Two antenna masts stand on the rover's upper cross beam. Please design what holds each one upright and lets it be lifted out with a hex key.

The mast is a tube, 25.4 mm outside and 19.4 inside. The beam's top is 45 mm wide, its edges rounded with a radius of 3, with a slot along its middle that takes M8 nuts; the mast's axis is over that slot, 16 mm from the beam's end. A side rail carries on at the same level beyond it. An antenna lead 5 mm thick rises with its centre 30 mm behind the axis.

Mast, rod and antenna shaken at 3 g give a bending moment of 37 N m at the beam. It is an outdoor place, with rain and drift. Yearly need: four.

A socket with one screw in its floor needs no screw holes outside the mast, which suits a narrow beam with a cable close behind. It is turned from 6061-T6 bar, 50 mm high, and anodised.

The M8 screw goes down through a 9 mm hole in the 8 mm floor, and its head ends up inside the tube. The beam is flat for 39 mm of its width, so the foot tips over a lever of 19.5 mm: 37 N m pulls the screw with 1.9 kN, about 52 MPa.

The bore is 25.6 mm, 0.2 over the mast, and holds it for 42 mm. Two M6 set screws, 22 and 40 mm above the beam, take up the play at two heights. The body is 44 mm across, which gives them 9.2 mm of thread, enough to bury an 8 mm screw. The base spreads to 50 mm over its lowest 6 mm and still clears the lead.

Without a drain, rain that runs down the mast would stand on the socket's floor, round the screw's head, up to 42 mm deep. A 4 mm hole lets it out opposite the set screws, centred 8.5 mm above the beam, so that the cutter clears the base by 0.5. The set screws press the tube against that wall, so the hole runs on to 8 mm from the axis and cuts a groove 1.5 mm deep in the floor, under the tube's end. The groove opens 1.7 mm inside the tube, and stops 1 mm short of the screw's 14 mm head. It is cut before anodising, with an end mill, since a drill would climb out of the floor.

CAD program (build123d, mm):

```python
"""Mast foot."""

from build123d import *

ADD = Mode.ADD
CUT = Mode.SUBTRACT
X = Vector(1, 0, 0)
Z = Vector(0, 0, 1)
CLEAR = {3: 3.4, 4: 4.5, 5: 5.5, 6: 6.6, 8: 9, 10: 10.5, 12: 12.5}
MAST_D = 25.4
FOOT_D, FOOT_BASE, FOOT_H, FOOT_FLOOR, FOOT_SCREWS = 44, (50, 6), 50, 8, (22, 40)
FOOT_DRAIN = (4, 8.5, 8)  # across, its middle above the beam, its end from the axis: it also grooves the floor under the mast


def outline(points, plane=Plane.XY):
    """A sketch through corners (u, v) or (u, v, radius)."""
    if sum(a[0] * b[1] - a[1] * b[0] for a, b in zip(points, points[1:] + points[:1])) < 0:
        points = points[::-1]
    with BuildSketch(plane) as sketch:
        Polygon(*[p[:2] for p in points], align=None)
        for u, v, radius in (p for p in points if len(p) == 3):
            fillet(sketch.vertices().sort_by_distance((u, v, 0))[0], radius)
    return sketch.sketch


def turned(points, mode=ADD, at=(0, 0, 0), axis=Z):
    """Revolves corners (diameter, height) about an axis."""
    revolve(outline([(p[0] / 2, *p[1:]) for p in points], Plane(at, X, X.cross(axis))), Axis(at, axis), mode=mode)


def rods(d, starts, way, length, mode=ADD):
    with Locations(*[Plane(start, z_dir=way) for start in starts]):
        Cylinder(d / 2, length, align=(Align.CENTER, Align.CENTER, Align.MIN), mode=mode)


FOOT_BORE = MAST_D + 0.2

with BuildPart() as part:
    turned([(CLEAR[8], 0), (FOOT_BASE[0], 0), FOOT_BASE, (FOOT_D, FOOT_BASE[1]), (FOOT_D, FOOT_H - 1), (FOOT_D - 2, FOOT_H), (FOOT_BORE + 2, FOOT_H), (FOOT_BORE, FOOT_H - 1),
            (FOOT_BORE, FOOT_FLOOR), (CLEAR[8], FOOT_FLOOR)])
    rods(6, [(0, 0, z) for z in FOOT_SCREWS], X, FOOT_D, CUT)
    rods(FOOT_DRAIN[0], [(-FOOT_DRAIN[2], 0, FOOT_DRAIN[1])], -X, FOOT_D, CUT)

result = part.part
```
